Cushion between a wearer's forearm and the roof of a hard plastic forearm shell; 100 a year, scaled to the wearer.
- Datum: the wrist axis. On the centreline the roof runs from 124 to 11 mm behind it.
- The roof's inside is 36.5 mm above the axis at 105 mm behind, 31.5 at 75, 27 at 45 and 23.3 at 15. The room's half widths there are 38.5, 33, 29.5 and 27.2 mm.
- Strap bars, 8 mm high, sit on the side walls 1 mm above the axis. Leave them and their tape free.
- The wrist's 3 N m, taken between the rear strap and the front of the roof, presses about 40 N through this part.
- Worn all day over a thin sleeve, sweated on, wiped clean between wearers.

The roof falls almost evenly, about 8° toward the wrist, so a sheet that is straight lengthwise can follow it. That allows closed-cell foam, cut flat by laser and stuck in. It doesn't soak up sweat, and a new wearer size needs only a new outline.

It is 3 mm thick. If the 40 N spread over the front 30 mm, about 53 mm wide across the arm with the sides bent down, the pressure is only 0.025 MPa, so firm foam keeps its thickness.

The pattern is 102 mm long and covers the roof from 119 to 18 mm behind the wrist, a few millimetres short of both edges of the shell. It narrows from about 90 mm at the rear to 65 mm at the front, as the shell does. Across, it has flat panels joined by bends of 12 mm radius, which carry it round the shoulders of the roof. Its sides end well above the strap bars. The outer corners are rounded to 2 mm against peeling.

CAD program (CadQuery, mm):

```python
"""Gauntlet liner. The origin is the middle of the rear edge, on the glued face, 119 mm behind the wrist axis and 37.5 above it. X runs toward the wrist, 8 degrees downward, and Z points into the roof."""

import cadquery as cq

LINER = 3
ARM_LINER = (102, 12, [(7.5, -2.5, 14), (16.5, 7.5, 54), (8, 2, 0)])  # length, radius, panels from the middle outward: width at the rear, taper, the bend that follows
LINER_CORNER = 2


def spot(place, *point):
    return (place * cq.Location(point)).toTuple()[0]


def panel_step(width, taper):
    """From one long edge of a liner's panel to the other."""
    turn = cq.Location((0, 0, 0), (0, 0, 1), -taper / 2)
    return turn * cq.Location((0, width, 0)) * turn


def liner_panel(length, width, taper, last):
    step = panel_step(width, taper)
    panel = (
        cq.Workplane("XY")
        .polyline([(0, 0), (length, 0), spot(step, length, 0, 0)[:2], spot(step, 0, 0, 0)[:2]])
        .close()
        .extrude(-LINER)
    )
    if last:
        panel = panel.edges("|Z").sort(lambda e: e.Center().y)[-2:].fillet(LINER_CORNER)
    return panel.val()


def liner_bend(length, radius, bend):
    return (
        cq.Workplane("XZ")
        .rect(length, -LINER, centered=False)
        .revolve(bend, (0, -radius), (-1, -radius))
        .val()
    )


length, radius, panels = ARM_LINER

edge = cq.Location()
foam = cq.Workplane("XY")
for width, taper, bend in panels:
    foam = foam.union(liner_panel(length, width, taper, not bend).moved(edge))
    edge = edge * panel_step(width, taper)
    if bend:
        foam = foam.union(liner_bend(length, radius, bend).moved(edge))
        edge = (
            edge
            * cq.Location((0, 0, -radius))
            * cq.Location((0, 0, 0), (1, 0, 0), -bend)
            * cq.Location((0, 0, radius))
        )

result = foam.mirror("XZ", union=True)
```
